- Hangs a 39 g action camera under a drone's deck, on soft balls.
- Datum: the middle of the four balls; y to the tail.
- Balls: at x = ±20.3, y = ±12. Each has a neck 4 mm across and 1.5 mm long, pulled through the plate.
- Camera: sticks to the underside by a 28 × 32 mm pad, centred at y = -2.5.
- Stop: a rib of the deck, x = ±10, y = -21 to -19.8, must meet the plate when it swings up.
- In front, the back of another camera's board stands at y = -23.
- A power lead and its connector pass down beside the plate, through x = 18 to 24, y = ±6.6.
- Hard landing: 100 g, so the camera pulls with 38 N, at y = -6.
- Number: 2,000 a year. Dry, 0 to 40 °C.

The balls' necks ask for a flat plate 1.5 mm thick. Flat ABS sheet, cut by laser, needs no tool at 2,000 a year and is light.

The outline follows what it must reach and avoid. Four ears surround the ball holes, with 2.3 mm of plate outside each 4 mm hole. Between them the plate narrows to 30 mm, just wider than the pad, which leaves the power lead 3 mm at its side and 1.1 mm to each ear. The front edge lies at y = -21.4. That covers the whole rib and stays 1.6 mm behind the other camera's board.

In the hard landing the front ears take three quarters of the 38 N, so 14.4 N each, 6.3 mm outside the pad's edge. Over a section at least 8.6 mm wide and 1.5 mm thick that is 90/3.2 = 28 MPa, against the roughly 40 MPa that ABS bears.

The part in build123d (millimetres):

```python
"""HD plate, with its underside on z = 0. The middle of the four balls lies at y = -54."""

import math
from build123d import *

DAMPERS = [(side * 20.3, y) for y in (-66, -42) for side in (1, -1)]
DAMPER_HOLE = 4
BUMPER = (10, 1.2, -8.2)  # a rib of the deck stops the plate before its camera meets the one in front: half width, thickness, height of its foot from the top of the deck
HD_PLATE = (24.6, 15, -75.4, -37.7, 1.5)  # half width, at its waist, front, rear, thickness


def both_sides(half):
    return [*half, *((-x, y, r) for x, y, r in reversed(half))]


def rounded_edges(corners, closed=True):
    """Lines and tangent arcs through corners (x, y, radius)."""
    points, ends, edges = [Vector(x, y) for x, y, _ in corners], [], []
    for k, (p, (_, _, r)) in enumerate(zip(points, corners)):
        a, b = (points[k - 1] - p).normalized(), (points[(k + 1) % len(points)] - p).normalized()
        half = math.radians(a.get_angle(b)) / 2
        ends.append((p + a * (r / math.tan(half)), p + (a + b).normalized() * (r / math.sin(half) - r), p + b * (r / math.tan(half))) if r else (p, p, p))
    for k, (start, middle, end) in enumerate(ends):
        if corners[k][2]:
            edges.append(Edge.make_three_point_arc(start, middle, end))
        if closed or k < len(ends) - 1:
            edges.append(Edge.make_line(end, ends[(k + 1) % len(ends)][0]))
    return edges


def rounded(corners):
    face = Face(Wire(rounded_edges(corners)))
    return face if face.normal_at().Z > 0 else -face


def hd_plate_sketch():
    half, waist, front, rear, _ = HD_PLATE
    (_, first), (_, last), ear = DAMPERS[0], DAMPERS[-1], half - DAMPERS[0][0]
    outline = rounded(both_sides([
        (BUMPER[0] + 1, front, 3), (half, first - ear, 4), (half, first + ear, 3.5), (waist, first + ear, 2), (waist, last - ear, 2), (half, last - ear, 3.5), (half, rear, 3.5),
    ]))
    with BuildSketch() as plate:
        add(outline)
        with Locations(*DAMPERS):
            Circle(DAMPER_HOLE / 2, mode=Mode.SUBTRACT)
    return plate.sketch


outline = hd_plate_sketch()
with BuildPart() as plate:
    extrude(outline, amount=HD_PLATE[4])

result = plate.part
```
